- Keeps a toy drone's slide-in battery from rattling, by pressing it down on its carrier with about 4 N.
- Datum: the top face of a new battery, z up. The battery is 20 mm wide, weighs 8.3 g and slides in along y, under the part.
- The part sits in a pocket, 19 mm (x) by 6.9 mm (y) with corners of 1 mm radius, that opens downward. The pocket's roof is at z +4.1 and its rim at +0.7.
- An old battery may swell until its top reaches the rim; the part must give way.
- It goes in from below by hand and must stay there when the battery is out.
- Dry, room temperature, many battery swaps. One per drone, 200,000 drones a year.

A spring that fills a pocket, gives way by 0.7 mm and costs next to nothing points to sponge. I choose closed-cell foam that pushes back with 30 kPa when squeezed by a fifth, die cut from sheet.

Thickness sets the squeeze. A 5 mm pad in the 4.1 mm between roof and battery is pressed by 0.9 mm, or nearly a fifth. Over the pocket's 19 x 6.9 mm that gives just under 0.03 x 131 = 3.9 N, more than forty times the battery's weight. With the battery swollen to the rim, 3.4 mm remain and the pad is squeezed by about a third, which it can still take.

The outline is 19.6 x 7.5 mm, 0.6 mm over the pocket each way, so the pad grips the walls and needs no glue. Its corners have the pocket's 1 mm radius.

The model, in CadQuery:

```python
"""Cell pad. Squeezed by a fifth, it presses the battery on its carrier with about 4 N, and gives way as the battery swells.

It is drawn unsqueezed, with its lower face at z = 0 and its top, which meets the pocket's roof, at z = 5. A new battery's top face is at z = 0.9 here.
"""

import cadquery as cq

RAIL_THICK = 1.3
CROSS_RIB_Y = 4.1
PAD_SEAT_SIZE = (19, 2 * CROSS_RIB_Y - RAIL_THICK)
CELL_PAD_SIZE, CELL_PAD_ROUND, CELL_PAD_THICK = [size + 0.6 for size in PAD_SEAT_SIZE], 1, 5

pad = (
    cq.Workplane("XY")
    .rect(*CELL_PAD_SIZE)
    .extrude(CELL_PAD_THICK)
    .edges("|Z")
    .fillet(CELL_PAD_ROUND)
)

result = pad
```
